Behind the front lens of a stage light sits a smaller one, which must be held on a flat plate, central to the beam. Heights are from the plate's front face.

- The lens is 25 mm across and 9.5 mm thick in the middle. Its front surface has a radius of 45 mm, and its rear vertex belongs at height 1.
- A rubber ring with a 21 mm bore and a 2 mm cord lies between plate and lens and pushes the lens forward. The plate's opening for the beam is 21 mm too.
- The plate has two M3 threads, at (12.5, 12.5) and (-12.5, -12.5) from the beam.
- At the lens's front, the holder must leave at least 22 mm clear.
- A prism swings past at height 17, and motor screws begin 36 mm from the beam.
- Stray reflections spoil the image. Air reaches 75 °C.
- 2,000 a year.

The lens has to be pressed against something exact, with the rubber taking up the tolerances. A flanged tube with a lip at its front does that. It is turned from 6061 aluminium, which bears the heat, and anodised black against reflections.

The lip has a 23 mm opening and meets the lens at a radius of 11.5 mm. There the front surface has fallen 45 - √(45² - 11.5²) = 1.5 mm, so the lip's inner face lies at 1 + 9.5 - 1.5 = 9.0 mm. The lens drops in from behind into a 25.2 mm bore, with 0.1 mm all round, and the cell is then screwed down over the rubber ring.

The tube is 28 mm outside and ends at 10 mm, well under the prism. The flange, 44 mm across and 3 mm thick, takes the two screws and stays clear of the motor's.

The part in CadQuery (millimetres):

```python
"""Lens cell."""

from math import sqrt
import cadquery as cq


def sag(radius, r):
    """How far a sphere falls away from its vertex at r."""
    return radius - sqrt(radius**2 - r**2)


SHEET = 1.5
CLEAR = {3: 3.4, 4: 4.5, 5: 5.5, 6: 6.6}
WHEEL_PLATE_Z = 0
WHEEL_PILLAR = 35
CROSS_Z = WHEEL_PLATE_Z + SHEET + WHEEL_PILLAR
FIN_PITCH = 6.25
SMALL_LENS_D = 25
REAR_LENS = (SMALL_LENS_D, 75, 9.5)
CURVES = (0.6, 1.33)
REAR_LENS_Z = CROSS_Z + SHEET + 1
CELL_D, CELL_FLANGE = 44, 3
CELL_HOLES = [(2 * FIN_PITCH, 2 * FIN_PITCH), (-2 * FIN_PITCH, -2 * FIN_PITCH)]


def cell_profile(seat):
    """A flanged tube that takes lenses from behind, against a lip."""
    bore, lip = SMALL_LENS_D / 2 + 0.1, SMALL_LENS_D / 2 - 1
    return [
        (lip, seat + 1),
        (13.7, seat + 1),
        (14, seat + 0.7),
        (14, CELL_FLANGE),
        (CELL_D / 2, CELL_FLANGE),
        (CELL_D / 2, 0),
        (bore, 0),
        (bore, seat),
        (lip, seat),
    ]


LENS_CELL = cell_profile(REAR_LENS_Z + REAR_LENS[2] - sag(CURVES[0] * REAR_LENS[1], SMALL_LENS_D / 2 - 1) - CROSS_Z - SHEET)

holes = cq.Workplane("XY").pushPoints(CELL_HOLES).circle(CLEAR[3] / 2).extrude(CELL_FLANGE)

result = (
    cq.Workplane("XZ")
    .polyline(LENS_CELL)
    .close()
    .revolve(360, (0, 0, 0), (0, 1, 0))
    .cut(holes)
)
```
